This link joins the shoulder and elbow drives of a welding robot; 300 a year. Datum: shoulder axis at the shoulder drive's output face, x outward, z along the arm.

- Shoulder output: Ø140 spigot, twelve M10 on Ø82, one Ø8 dowel at radius 58, square to the arm. Peak torque 1500 N m.
- Elbow output at z 610, x −11: Ø92 spigot, nine M8 on Ø66, one Ø8 dowel at radius 36, likewise. Peak 612 N m.
- 44 kg beyond the elbow hangs at x −110.
- A fixed Ø50 buffer stands at radius 130 from the shoulder axis, 150° back from upright, x −4 to 40. It must stop the arm at 96° back and 156° forward, with 11.8 kN.
- Elbow buffers press on the arm's narrow sides with up to 3.4 kN, 180 to 230 mm below the elbow axis.
- A 13 mm cable bundle and a sliding 42 mm hose run up the outside. An earth wire ends on the arm at an M5 screw, on bare metal.
- Both outputs are open in the middle and hold grease; a 32 × 2 O-ring between output and arm seals each.
- At each output a 4 mm steel ring spreads the load of the screws' heads on the casting, and a 2 mm cap on four M4 covers them.
- A 6 mm key across each joint sets its zero; the neighbours' notches lie 96 mm above the shoulder axis and 75 mm below the elbow axis.
- Every kilogram loads the shoulder.

The load bends the arm. It also hangs 150 mm beside the middle of the leg, which twists it by 44 × 9.81 × 0.15 = 65 N m. A closed box suits both. It is sand cast in A356, tempered to T6, with walls of about 8 mm around a core.

The arm tapers from 164 mm wide at the shoulder to 100 mm. At that waist the section modulus is about 55 cm³, so even 1500 N m gives only 27 MPa.

Each hub has a 4 mm deep pilot bore and a web, 20 mm thick at the shoulder and 17 mm at the elbow. Pockets from outside let the screws in. The dowels enter radial slots, so only the pilots set the centres. Both seats are cut in one clamping, which holds the 610 mm and keeps the axes parallel.

Two mirrored ears meet the buffer with radial faces, one at each end of the swing. A sloping pad on the outside has threads for cable duct, clips and hose guide; two core openings lie under the duct.

The part in build123d (millimetres):

```python
"""Lower arm. The origin lies on the shoulder axis, but 110 mm inward of the brief's datum, and x points inward:
the shoulder drive's output face is at x = -110, the elbow drive's at x = -99. z runs along the arm, and -y is forward."""

import math
from bisect import bisect
from collections import namedtuple
from functools import cache
from itertools import accumulate
from build123d import *

X, Y, Z = Vector(1, 0, 0), Vector(0, 1, 0), Vector(0, 0, 1)
Holes = namedtuple("Holes", "at out d depth kind sink fine", defaults=("drill", None, None))  # kind: drill, blind, ream, tap, tap through; sink: counterbore (d, depth); fine: a fine thread's pitch
Bore = namedtuple("Bore", "at out steps")  # steps: (d, depth), or (d, depth, FIT) for an H7 bore with a lead-in
Pocket = namedtuple("Pocket", "at out size radius depth")
Slot = namedtuple("Slot", "at out along width depth")  # for a dowel: H7 across, and longer by SLOT_TRAVEL
Flat = namedtuple("Flat", "at out size height")  # a milled face, with the height that is cleared above it
LEAD_IN = 0.5
FIT = (LEAD_IN, 45)
PITCH = {3: 0.5, 4: 0.7, 5: 0.8, 6: 1, 8: 1.25, 10: 1.5, 12: 1.75, 25: 1.5, 50: 3, 56: 2}
DRAFT = 1.5
STOCK = 3
GAUGE = 6  # a key this wide drops into both notches across a joint when the axis stands at zero


def frame(at, out, across=None):
    """The plane through a point that looks along out."""
    return Plane(at, x_dir=across or (Y if abs(Vector(out).X) > 0.9 else X), z_dir=out)


def spots(plane, points, z=0):
    return [plane.from_local_coords((u, v, z)) for u, v in points]


def polar(radius, angle):
    return radius * math.cos(math.radians(angle)), radius * math.sin(math.radians(angle))


def ring(plane, circle, z=0):
    """The points of a bolt circle (diameter, count, thread); they straddle the plane's x axis."""
    return spots(plane, [polar(circle[0] / 2, 360 * (k + 0.5) / circle[1]) for k in range(circle[1])], z)


def grid(u, v):
    return [(a * u / 2, b * v / 2) for a in (-1, 1) for b in (-1, 1)]


def lean(height, angle=DRAFT):
    return abs(height) * math.tan(math.radians(angle))


def thread_pitch(holes):
    return holes.fine or PITCH[holes.d]


def notch(at, out, along, length, depth=GAUGE):
    """One half of a joint's zero mark."""
    return Pocket(at, out, (length, GAUGE) if frame(at, out).x_dir == along else (GAUGE, length), 2.5, depth)


SHOULDER_OUT, SHOULDER_UP = 150, 450
LOWER_ARM = 610
TRAVEL = {"waist": (-170, 170), "shoulder": (-95, 155), "elbow": (-227, 65), "roll": (-190, 190), "bend": (-125, 125), "twist": (-360, 360)}
Reducer = namedtuple("Reducer", "name ratio flange rear front output case_bolts output_bolts thread_depth bore grams")
WAIST_GEAR = Reducer("cycloidal reducer, hollow two-stage size 50C, 32.54 to 1, 490 N m", 32.54, (222, 22), (182, 10), (182, 45), (150, 52), (204, 8, 8), (120, 9, 10), 18, 62, (5600, 8200, 600))
SHOULDER_GEAR = Reducer("cycloidal reducer, two-stage size 60N with input gear, 145.61 to 1, 600 N m", 145.61, (183, 22), (160, 26), (158, 36), (140, 42), (171, 16, 6), (82, 12, 10), 18, 24, (3500, 5100, 300))
ELBOW_GEAR = Reducer("cycloidal reducer, two-stage size 25N with input gear, 126 to 1, 245 N m", 126, (133, 20), (112, 24), (111, 34), (92, 40), (123, 16, 5), (66, 9, 8), 16, 22, (1500, 2100, 220))
ROLL_GEAR = Reducer("strain wave reducer, hollow shaft unit size 20, 80 to 1, 34 N m", 80, (95, 8), (74, 25.5), (74, 18), (62, 21), (84, 12, 3), (46, 8, 4), 8, 27, (938, 276, 120))
BEND_GEAR = Reducer("strain wave reducer, flat input shaft unit size 17, 100 to 1, 16 N m", 100, (76, 6), (30, 2), (62, 13.5), (44, 19), (69, 8, 3), (26, 6, 4), 9, 13, (260, 130, 18))
TWIST_GEAR = Reducer("strain wave reducer, input shaft unit size 14, 50 to 1, 7 N m", 50, (62, 12), (44, 24), (47, 17), (42, 20), (54, 8, 3), (35, 12, 4), 8, 13, (330, 110, 40))
HUB_DOWEL, WRIST_DOWEL = (8, 20), (4, 10)
HUB_DOWELS = {WAIST_GEAR: (HUB_DOWEL, 60, [0]), SHOULDER_GEAR: (HUB_DOWEL, 58, [0]), ELBOW_GEAR: (HUB_DOWEL, 36, [0]),
              ROLL_GEAR: (WRIST_DOWEL, 26, [0]), BEND_GEAR: (WRIST_DOWEL, 17, [0, 120]), TWIST_GEAR: (WRIST_DOWEL, 10, [0, 150])}
SLOT_TRAVEL = {4: 1, 6: 3, 8: 4}  # by the size of the dowel
O_RING_GROOVE = 1.6
HUB_RING = 36
CLIP_BAND = 2
CLIP_REACH = 8
ARM_BUNDLE = 13
ARM_LIFT = ARM_BUNDLE / 2 + CLIP_BAND
CLEAR = {3: 3.4, 4: 4.5, 5: 5.5, 6: 6.6, 8: 9, 10: 11}
Stop = namedtuple("Stop", "d seated free sleeve")  # sleeve: d, length
SHOULDER_PIN = Stop(25, 36, 47, (50, 44))
SHOULDER_SEAT = frame((-68, -SHOULDER_OUT, SHOULDER_UP), -X)
UPRIGHT = Plane((0, 0, 0), x_dir=Z, z_dir=X)  # rows: height, back, front, left, right, fullness, parting
STOP_RADIUS, STOP_ANGLE = 130, -60
ARM_PARTING = -150
ARM_ROWS = [(z, -half, half, left, right, 4, ARM_PARTING) for z, half, left, right in [
    (-82, 82, -200, -118), (28, 82, -202, -118), (110, 68, -207, -122), (210, 58, -203, -122), (330, 53, -194, -117),
    (450, 50, -184, -110), (530, 56, -180, -106), (596, 68, -178, -104), (678, 68, -178, -104)]]
ARM_ENDS = dict(start=(82, "z"), end=(68, "z"))
ARM_ROOM = [(z, -half, half, left, right, 4, ARM_PARTING) for z, half, left, right in [
    (82, 61, -197, -130), (110, 58, -199, -130), (210, 50, -195, -130), (330, 45, -186, -125), (450, 42, -176, -118), (538, 48, -171, -114)]]
ArmHub = namedtuple("ArmHub", "seat gear boss web pocket cap_level")
ELBOW_SEAT = frame((-59, 0, 0), -X)
ARM_HUBS = [ArmHub(frame((SHOULDER_SEAT.origin.X, 0, 0), -X), SHOULDER_GEAR, 156, 20, 104, -190),
            ArmHub(frame((ELBOW_SEAT.origin.X, 0, LOWER_ARM), -X), ELBOW_GEAR, 128, 17, 86, -170)]
PILOT_DEPTH = 4
CAP_LAND = 12
ARM_FACES = [Flat(h.seat.offset(h.gear.output[1] - PILOT_DEPTH).origin, X, (h.boss + 8, h.boss + 8), 20) for h in ARM_HUBS]
ARM_PILOTS = [Bore(f.at, X, [(h.gear.output[0], PILOT_DEPTH, FIT), (HUB_RING, PILOT_DEPTH + O_RING_GROOVE)]) for h, f in zip(ARM_HUBS, ARM_FACES)]
ARM_CAPS = [frame((h.cap_level, 0, h.seat.origin.Z), -X) for h in ARM_HUBS]
ARM_WEBS = [h.seat.offset(h.gear.output[1] + h.web) for h in ARM_HUBS]
ARM_POCKETS = [Bore(c.offset(16).origin, -X, [(h.pocket + 2 * CAP_LAND + 1, 16), (h.pocket, 16 + w.origin.X - h.cap_level)]) for h, c, w in zip(ARM_HUBS, ARM_CAPS, ARM_WEBS)]
ARM_BOLT_HOLES = [Holes(ring(w, h.gear.output_bolts), -X, CLEAR[h.gear.output_bolts[2]], h.web) for h, w in zip(ARM_HUBS, ARM_WEBS)]
EAR_ANGLE = 90 + TRAVEL["shoulder"][0] - 1 - STOP_ANGLE - math.degrees(math.asin(SHOULDER_PIN.sleeve[0] / 2 / STOP_RADIUS))
EAR_TIP = polar(148, 90 - EAR_ANGLE)
EAR = [polar(76, 90 - EAR_ANGLE), (*EAR_TIP, 4), (EAR_TIP[0], 130, 6), (48, 178)]  # its radial face meets the stop squarely, one degree past the travel
EAR_THICK = (26, 6)  # to either side of the parting
NOTCH_PADS = [frame(f.at + (-1, 0, reach), X) for f, reach in zip(ARM_FACES, (84, -68))]
ARM_NOTCHES = [notch(pad.origin + Z * shift, X, Z, 22) for pad, shift in zip(NOTCH_PADS, (11, -11))]
CAP_BOLTS = [(h.pocket + CAP_LAND, 4, 4) for h in ARM_HUBS]
ARM_CAP_TAPS = [Holes(ring(c, b), -X, 4, 10, "tap") for c, b in zip(ARM_CAPS, CAP_BOLTS)]
DUCT_SLOPE = 4
DUCT_PAD = frame((-200, 0, 305), (-X).rotate(Axis.Y, DUCT_SLOPE), -Y)  # cable way on the outer side
DUCT_PAD_SIZE, CORE_WINDOW, CORE_WINDOWS = (68, 380), (26, 80), (240, 370)
DUCT_TAPS = Holes(spots(DUCT_PAD, grid(53, 210) + [(-26.5, 0), (26.5, 0)]), DUCT_PAD.z_dir, 4, 16, "tap through")
ARM_CLIP_SPACING = 310
PACKAGE_TAP = Holes(spots(DUCT_PAD, [(22, -133)]), DUCT_PAD.z_dir, 10, 18, "tap through")


def clip_place(centre, normal, along):
    """A P-clip's plane: the bundle runs along y through the origin, and z looks away from what carries it."""
    return Plane(centre, x_dir=Vector(along).cross(normal), z_dir=normal)


def clip_tap(plane, bundle, depth):
    return Holes([plane.from_local_coords((bundle / 2 + CLIP_REACH, 0, -bundle / 2 - CLIP_BAND))], plane.z_dir, 5, depth, "tap through")


ARM_CLIPS = [clip_place(DUCT_PAD.from_local_coords((0, s * ARM_CLIP_SPACING / 2, ARM_LIFT)), DUCT_PAD.z_dir, DUCT_PAD.y_dir) for s in (-1, 1)]
ARM_CLIP_TAPS = [clip_tap(c, ARM_BUNDLE, 15) for c in ARM_CLIPS]
ARM_EARTH = Holes([p + X * 2 for p in spots(DUCT_PAD, [(-19, -170)])], -X, 5, 15, "tap through")
ARM_EARTH_FACE = Bore(ARM_EARTH.at[0] - X * 4, -X, [(16, 4)])  # kept bare of paint


def section(x, y0, y1, z0, z1, n, mid, slope, side):
    """The outline across X at x: y0 to y1 wide at height mid, z0 to z1 high. n: 2 an ellipse, 3 full, 6 nearly square; (above, below) if they differ. Both halves lean in from mid by slope, the draft."""
    y, half, edges = (y0 + y1) / 2, (y1 - y0) / 2, []
    for high, power in zip((z1 - mid, z0 - mid), n if isinstance(n, tuple) else (n, n)):
        if abs(high) < 1e-6:
            edges.append(Edge.make_line((x, y1, mid), (x, y0, mid)))
            continue
        lean = min(slope * abs(high), 0.6 * half)
        turns = [k * math.pi / 400 for k in range(401)]
        rise = [abs(math.sin(t)) ** (2 / power) if 0 < k < 400 else 0 for k, t in enumerate(turns)]
        fine = [Vector(x, y + (half - lean * r) * math.copysign(abs(math.cos(t)) ** (2 / power), math.cos(t)), mid + high * r) for t, r in zip(turns, rise)]
        run = [0, *accumulate((b - a).length for a, b in zip(fine, fine[1:]))]
        spots = [(bisect(run, s := run[-1] * k / 12) - 1, s) for k in range(1, 12)]
        points = [fine[0], *(fine[i] + (fine[i + 1] - fine[i]) * ((s - run[i]) / (run[i + 1] - run[i])) for i, s in spots), fine[-1]]
        ways = [Vector(0, -lean, way * high).normalized() * (run[-1] / 12) for way in (1, -1)]
        edges.append(Edge.make_spline(points, ways, parameters=list(range(13)), scale=False))
    return Wire([edges[side < 0], Edge.make_line((x, y0, mid), (x, y1, mid))] if side else edges)


def rounded(s, depth, how):
    """Rows that close the end s over depth: a "dome", a barrel about "y" or "z" (which narrows at its tip, for draft), or "flat" with an edge of that radius."""
    x, y0, y1, z0, z1, n, mid = s
    y, out = (y0 + y1) / 2, []
    for f in (0.12, 0.2, 0.3, 0.4, 0.5, 0.6, 0.7, 0.8, 0.87, 0.93, 0.97, 0.99, 1):
        fy, fz = {"dome": (f, f), "y": (1, f), "z": (f, 1 - (1 - f) ** 4 * 1.3), "flat": (1, 1)}[how]
        edge = abs(depth) * (1 - f) * (how == "flat")
        out.append((x + depth * (1 - math.sqrt(1 - f * f)), y + (y0 - y) * fy + edge, y + (y1 - y) * fy - edge, mid + (z0 - mid) * fz + edge, mid + (z1 - mid) * fz - edge, n, mid))
    return out


def even(rows):
    """Rows at even steps, on curves that pass through the given ones and never overshoot them: a loft through uneven sections bulges."""
    flat = [(*r[:5], *(r[5] if isinstance(r[5], tuple) else (r[5], r[5])), r[6]) for r in rows]
    steps = [math.hypot(b[0] - a[0], max(abs(v - u) for u, v in zip(a[1:5], b[1:5]))) for a, b in zip(flat, flat[1:])]
    rates = [[(v - u) / h for u, v in zip(a, b)] for a, b, h in zip(flat, flat[1:], steps)]
    slopes = [rates[0], *([2 * p * q / (p + q) if p * q > 0 else 0 for p, q in zip(a, b)] for a, b in zip(rates, rates[1:])), rates[-1]]
    out, count = [], min(max(round(sum(steps) / 15), 20), 40)
    for i in range(count):
        s, k = i * sum(steps) / (count - 1), 0
        while k < len(steps) - 1 and s > steps[k]:
            s, k = s - steps[k], k + 1
        t, h = s / steps[k], steps[k]
        r = [(1 + 2 * t) * (1 - t) ** 2 * a + t * (1 - t) ** 2 * h * p + t * t * (3 - 2 * t) * b + t * t * (t - 1) * h * q for a, b, p, q in zip(flat[k], flat[k + 1], slopes[k], slopes[k + 1])]
        out.append((*r[:5], (r[5], r[6]), r[7]))
    return out


def laid(rows, wall, start, end, past):
    rows = [(*r[:5], r[5] if len(r) > 5 else 2.5, r[6] if len(r) > 6 else (r[3] + r[4]) / 2) for r in rows]
    if wall:
        slope = lambda k, i: (rows[min(k + 1, len(rows) - 1)][i] - rows[max(k - 1, 0)][i]) / (rows[min(k + 1, len(rows) - 1)][0] - rows[max(k - 1, 0)][0])
        rows = [(r[0], *(r[i] + wall * math.hypot(1, slope(k, i)) * (1 if i % 2 else -1) for i in range(1, 5)), *r[5:]) for k, r in enumerate(rows)]
    for way, how in ((1, start), (-1, end)):
        first, rest = (rows[0], rows[1:]) if way > 0 else (rows[-1], rows[-2::-1])
        first = (first[0] + way * (wall if how else -past * bool(wall)), *first[1:])
        rows = ((rounded(first, way * max(how[0] - wall, 1), how[1]) if how else [first]) + rest)[::way]
    return even(rows)


def body(rows, wall=0.0, start=None, end=None, side=0, past=1.0, draft=1.5, at=Plane.XY):
    """A smooth solid along X through rows (x, y0, y1, z0, z1, n, mid); n and mid may be left off; mid = z0 (a flat bottom) is for solid bodies with square or dome ends only.
    start, end: (depth, "dome", "y", "z" or "flat") closes that end inside the first or last x, round or with an edge radius, and the next row lies further in than depth; None cuts it square and leaves it open.
    With wall: the room inside, which runs past an open end. side: 1 or -1 gives only what lies above or below mid; a room then reaches 1 past it, so that a half shell is the one less the other. at: where X, Y and Z lie."""
    rows = [(*r[:6], r[6] - side * bool(wall)) for r in laid(rows, wall, start, end, past)]
    near = [(rows[max(k - 1, 0)], rows[min(k + 1, len(rows) - 1)]) for k in range(len(rows))]
    steep = [min(math.hypot(1, max(abs(b[1] - a[1]), abs(b[2] - a[2])) / (b[0] - a[0])), 4) for a, b in near]
    return Solid.make_loft([at * section(*r, math.tan(math.radians(draft)) * s, side) for r, s in zip(rows, steep)])


def outline(points):
    """A closed sketch through (x, y) or (x, y, corner radius)."""
    with BuildSketch() as sketch:
        with BuildLine():
            Polyline([p[:2] for p in points], close=True)
        make_face()
        for x, y, radius in (p for p in points if len(p) > 2):
            fillet(sketch.vertices().sort_by_distance((x, y, 0))[0], radius)
    face = sketch.face()
    return face if face.normal_at().Z > 0 else -face


def turned(profile, plane=Plane.XY):
    """The profile (r, z) revolved about the plane's z axis."""
    with BuildPart() as part:
        revolve(Plane(plane.origin, x_dir=plane.x_dir, z_dir=-plane.y_dir) * outline(profile), Axis(plane.origin, plane.z_dir))
    return part.part


def slab(plane, size, radius, height, taper=0):
    with BuildPart() as part:
        with BuildSketch(plane):
            if 2 * radius == min(size):
                SlotOverall(max(size), min(size), rotation=90 * (size[1] > size[0]))
            else:
                RectangleRounded(*size, radius) if radius else Rectangle(*size)
        extrude(amount=height, taper=taper)
    return part.part


def hole_profile(h):
    top = [(0, 0), (h.sink[0] / 2, 0), (h.sink[0] / 2, -h.sink[1]), (h.d / 2, -h.sink[1])] if h.sink else [(0, 0), (h.d / 2, 0)]
    if h.kind == "ream" and h.d > 13:  # the drill's point stays under the reamed length
        return top + [(h.d / 2, -h.depth), (h.d / 2 - 0.25, -h.depth), (h.d / 2 - 0.25, -h.depth - 0.6), (0, -h.depth - 0.6 - (h.d / 2 - 0.25) * math.tan(math.radians(20)))]
    if h.kind == "blind":
        return top + [(h.d / 2, -h.depth - 0.6), (0, -h.depth - 0.6 - h.d / 2 * math.tan(math.radians(20)))]
    if h.kind != "tap":
        return top + [(h.d / 2, -h.depth), (0, -h.depth)]
    core, floor = round(h.d - thread_pitch(h) + 0.01, 1) / 2, h.depth + 3 * thread_pitch(h)
    return top + [(h.d / 2, -h.depth), (core, -h.depth), (core, -floor), (0, -floor - core * math.tan(math.radians(20)))]


def drill(*patterns):
    add([turned(hole_profile(h), Plane(p, z_dir=h.out)) for h in patterns for p in h.at], mode=Mode.SUBTRACT)


def bore(*bores):
    for b in bores:
        profile, level = [(0, 0)], 0
        for d, depth, *fit in b.steps:
            lead_in = [p for width, angle in fit for p in ((d / 2 + width, -level), (d / 2, -level - width / math.tan(math.radians(angle))))]
            profile += lead_in or [(d / 2, -level)]
            profile.append((d / 2, -depth))
            level = depth
        add(turned(profile + [(0, -level)], frame(b.at, b.out)), mode=Mode.SUBTRACT)


def skim(*flats):
    for f in flats:
        add(slab(frame(f.at, f.out), f.size, 0, f.height), mode=Mode.SUBTRACT)


def pocket(*pockets):
    for p in pockets:
        add(slab(frame(p.at, p.out), p.size, p.radius, -p.depth), mode=Mode.SUBTRACT)


def slot(*slots):
    for s in slots:
        mouth, wide, travel = frame(s.at, -s.out, s.along), s.width + 2 * LEAD_IN, SLOT_TRAVEL[s.width]
        add(slab(mouth, (s.width + travel, s.width), s.width / 2, s.depth), mode=Mode.SUBTRACT)
        add(slab(mouth, (wide + travel, wide), wide / 2, 2 * LEAD_IN, 45), mode=Mode.SUBTRACT)


def hub_dowels(gear, seat=None):
    """The dowel holes in a reducer's output or, given the reducer's seat, in the link that is screwed to it."""
    plane, ((d, length), radius, angles) = seat or Plane.XY, HUB_DOWELS[gear]
    points = spots(plane, [polar(radius, a) for a in angles], gear.output[1])
    return Holes(points, -plane.z_dir if seat else Z, d, length / 2 + bool(seat), "ream")


def hub_slot(gear, seat):
    """The slot for a reducer's single dowel; it points at the pilot's centre."""
    hole = hub_dowels(gear, seat)
    return Slot(hole.at[0], hole.out, seat.x_dir, hole.d, hole.depth)


ARM_SLOTS = [hub_slot(h.gear, h.seat) for h in ARM_HUBS]


@cache
def lower_arm_skin():
    with BuildPart() as arm:
        add(body(ARM_ROWS, at=UPRIGHT, **ARM_ENDS))
        add(slab(DUCT_PAD.offset(-16), [s + 4 for s in DUCT_PAD_SIZE], 30, 16, 7))
        for hub, face in zip(ARM_HUBS, ARM_FACES):
            depth = face.at.X - ARM_PARTING - 4
            add(turned([(0, STOCK), (hub.boss / 2, STOCK, 4), (hub.boss / 2 + lean(depth + STOCK), -depth), (0, -depth)], frame(face.at, X, Z)))
        for pad in NOTCH_PADS:
            add(slab(pad.offset(-22), (24, 36), 5, 22, 3))
        for side in (-1, 1):
            ear = frame((ARM_PARTING, 0, 0), X) * outline([(side * y, *rest) for y, *rest in EAR])
            extrude(ear, EAR_THICK[0], taper=DRAFT)
            extrude(-ear, EAR_THICK[1], taper=DRAFT)
    return arm.part


@cache
def lower_arm_cores():
    with BuildPart() as core:
        add(body(ARM_ROOM, at=UPRIGHT))
        for z in CORE_WINDOWS:
            add(slab(frame((ARM_PARTING - 10, 0, z), -X), CORE_WINDOW, 12, 70, DRAFT))
    return [core.part, *[turned([(0, STOCK), (hub.pocket / 2 - 2, STOCK, 5), (hub.pocket / 2 - 2 - lean(95), 95), (0, 95)], web) for hub, web in zip(ARM_HUBS, ARM_WEBS)]]


with BuildPart() as arm:
    add(lower_arm_skin())
    add(lower_arm_cores(), mode=Mode.SUBTRACT)
    skim(*ARM_FACES)
    pocket(*ARM_NOTCHES)
    bore(*ARM_PILOTS, *ARM_POCKETS, ARM_EARTH_FACE)
    slot(*ARM_SLOTS)
    drill(*ARM_BOLT_HOLES, *ARM_CAP_TAPS, DUCT_TAPS, *ARM_CLIP_TAPS, ARM_EARTH, PACKAGE_TAP)

result = arm.part
```
